Between the robot's wrist housing and its side lid there is a gap of 1 mm that has to keep grinding dust and coolant mist out. This piece fills it.

Measure from the tilt axis, x forward. The lid's rim has a round front of 63 mm radius about the axis and runs back to x = -219 at the same half width, with rear corners of 37 mm radius. Its wall is about 5 mm thick. Inside it, a boss 15 mm wide surrounds each M4 screw and runs out into the wall. The screws are at x = 32 (±39), -118 (±50) and -198 (±38).

Steel rings, 8 mm outside and 1 mm thick, sit round the screws and set the gap. The lid is a casting that is opened for service and may not bend under its screws. Wires move inside. 1,500 a year.

Only six M4 screws press on a rim of more than half a metre, so the seal has to be soft. I use closed-cell foam 1.5 mm thick. The steel rings stop it at 1 mm, squeezed by a third, however hard the screws are tightened. Solid rubber would need far more force between the screws.

The outline follows the rim's, so the foam lies flush with the lid. The band is 6 mm wide, a little more than the lid's wall, which allows for a casting that is not quite true. At each screw it widens into an eye as broad as the boss, with an 8 mm hole that holds the steel ring in place during assembly.

The piece is flat, and a steel-rule die cuts outline and holes in one stroke.

The part in FreeCAD (millimetres):

```python
"""Cable cover gasket."""

import math

import FreeCAD as App
import Part
from FreeCAD import Vector


def both_sides(*places):
    return tuple((x, side * y) for side in (1, -1) for x, y in places[::side])


FOAM = 1.5
FOAM_HOLE = 8
WRIST_R = 76
WRIST_REAR = -232
WRIST_CORNER = 50
NEAR_DOME = [(-2, 12), (10, 19), (20, 28), (28, 41)]
DOME_BOSS = 15
GASKET_BAND = 6
NEAR_BOLTS = both_sides((32, 39), (-118, 50), (-198, 38))


def line(a, b):
    return Part.makeLine(Vector(*a), Vector(*b))


def arc(a, b, c):
    return Part.Arc(Vector(*a), Vector(*b), Vector(*c)).toShape()


def holes(places, d, depth):
    return [Part.makeCylinder(d / 2, depth, Vector(x, y, 0)) for x, y in places]


def wrist_outline(inset):
    r, corner, rear = WRIST_R - inset, WRIST_CORNER - inset, WRIST_REAR + inset
    k = corner * (1 - math.sqrt(0.5))
    return Part.Face(Part.Wire([
        arc((0, -r), (r, 0), (0, r)),
        line((0, r), (rear + corner, r)),
        arc((rear + corner, r), (rear + k, r - k), (rear, r - corner)),
        line((rear, r - corner), (rear, corner - r)),
        arc((rear, corner - r), (rear + k, k - r), (rear + corner, -r)),
        line((rear + corner, -r), (0, -r)),
    ]))


def dome_bosses(bolts):
    """The outlines of a wrist cover's screw bosses, which run out into its wall."""
    bosses = []
    r = DOME_BOSS / 2
    for x, y in bolts:
        outward = math.degrees(math.atan2(y, x - min(max(x, WRIST_REAR + WRIST_R), 0)))
        boss = Part.Face(Part.Wire([
            line((0, -r), (30, -r)),
            arc((30, -r), (30 + r, 0), (30, r)),
            line((30, r), (0, r)),
            arc((0, r), (-r, 0), (0, -r)),
        ]))
        boss.Placement = App.Placement(Vector(x, y, 0), App.Rotation(Vector(0, 0, 1), outward))
        bosses.append(boss)
    return bosses


levels = NEAR_DOME
bolts = NEAR_BOLTS
up = Vector(0, 0, FOAM)

edge = levels[0][1] + 1
gasket = wrist_outline(edge).extrude(up)
opening = wrist_outline(edge + GASKET_BAND).extrude(up)
for boss in dome_bosses(bolts):
    opening = opening.cut(boss.extrude(up))
gasket = gasket.cut(opening)
for hole in holes(bolts, FOAM_HOLE, FOAM):
    gasket = gasket.cut(hole)

result = gasket.removeSplitter()
Part.show(result)
```
